Two corrugated conduits, 36 mm in diameter, come down from the robot and end on the gripper. This part anchors them, so that hoses and cables inside don't take the pull.

It stands on a flat aluminium plate 12 mm thick, which has two M6 threads 80 mm apart along Y. Put the datum midway between them, on the plate. The conduits arrive from +X and lie level. Their axes are at y = ±28, 138 mm above the plate, and they end in M40 glands whose flanges, 50 mm across, seat on a face at x = 24. The lock nuts behind are 46 mm across flats and 7 mm thick, on 13 mm threads.

As the wrist turns, each conduit may tug with 50 N in any direction. One per gripper makes ten a year.

Both tugs together are 100 N at 138 mm height. At the bend, 134 mm below the glands, a sheet 116 mm wide and 4 mm thick sees 13.4 Nm on 309 mm³, or 43 N/mm². At the glands it gives about 2 mm, which does a flexible conduit no harm.

So a simple angle will do, laser-cut from 5052 and bent once to a 4 mm inside radius. The sheet also leaves 9 mm of gland thread for the 7 mm nut.

The foot runs 36 mm inward from the gland face, under the nuts. A pull toward +X tips the part about the start of its bend, 16 mm from the screws, and loads each M6 with under 450 N. Pulled the other way it tips about the foot's end, only 12 mm from them, and each takes under 600 N. Both are light for M6.

The gland holes are 40.5 mm. The upright is 170 mm high, and its top corners are rounded to 30 mm, nearly concentric with the glands. About 10 mm of sheet remains round each hole.

CAD program (build123d, mm):

```python
"""Conduit holder. The origin lies on the plate in the plane of the gland face, 24 mm toward +X from the datum midway between the M6 threads.

HOLDER_X and HOLDER_Y are the origin's place on the gripper; they cancel out here.
"""

from build123d import *

CLEAR = {4: 4.5, 5: 5.5, 6: 6.6, 8: 9, 10: 11}  # clearance holes
HOLDER_X, HOLDER_Y, HOLDER_W, HOLDER_H, HOLDER_FOOT, HOLDER_SCREWS = 118, 158, 116, 170, 36, (24, 80)
HOLDER_T, HOLDER_R = 4, 4
GLAND_HOLE = 40.5
GLAND_Z = 138
GLAND_PITCH = 56
HOLDER_CORNER = 30
HOLDER_HOLES = [(HOLDER_X - HOLDER_SCREWS[0], HOLDER_Y + s * HOLDER_SCREWS[1] / 2) for s in (-1, 1)]


def bent_section(points, thickness, radius):
    """The section of a bent sheet, from the corners of its middle line."""
    with BuildSketch() as section:
        with BuildLine():
            FilletPolyline(*points, radius=radius + thickness / 2)
            offset(amount=thickness / 2, side=Side.BOTH, kind=Kind.INTERSECTION, closed=True)
        make_face()
        for end, before in ((points[0], points[1]), (points[-1], points[-2])):  # square ends
            way = (Vector(end) - Vector(before)).normalized()
            with Locations(Vector(end) + way * thickness):
                Rectangle(2 * thickness, 2 * thickness, mode=Mode.SUBTRACT)
    return section.sketch


section = bent_section([(-HOLDER_FOOT, HOLDER_T / 2), (-HOLDER_T / 2, HOLDER_T / 2), (-HOLDER_T / 2, HOLDER_H)], HOLDER_T, HOLDER_R)
with BuildPart() as holder:
    extrude(Plane.XZ * section, amount=HOLDER_W / 2, both=True)
    fillet(holder.edges().filter_by(Axis.X).group_by(Axis.Z)[-1], HOLDER_CORNER)
    with Locations(*[Plane((0, s * GLAND_PITCH / 2, GLAND_Z), z_dir=(1, 0, 0)) for s in (-1, 1)]):
        Hole(GLAND_HOLE / 2)
    with Locations(*[(x - HOLDER_X, y - HOLDER_Y) for x, y in HOLDER_HOLES]):
        Hole(CLEAR[6] / 2)

result = holder.part
```
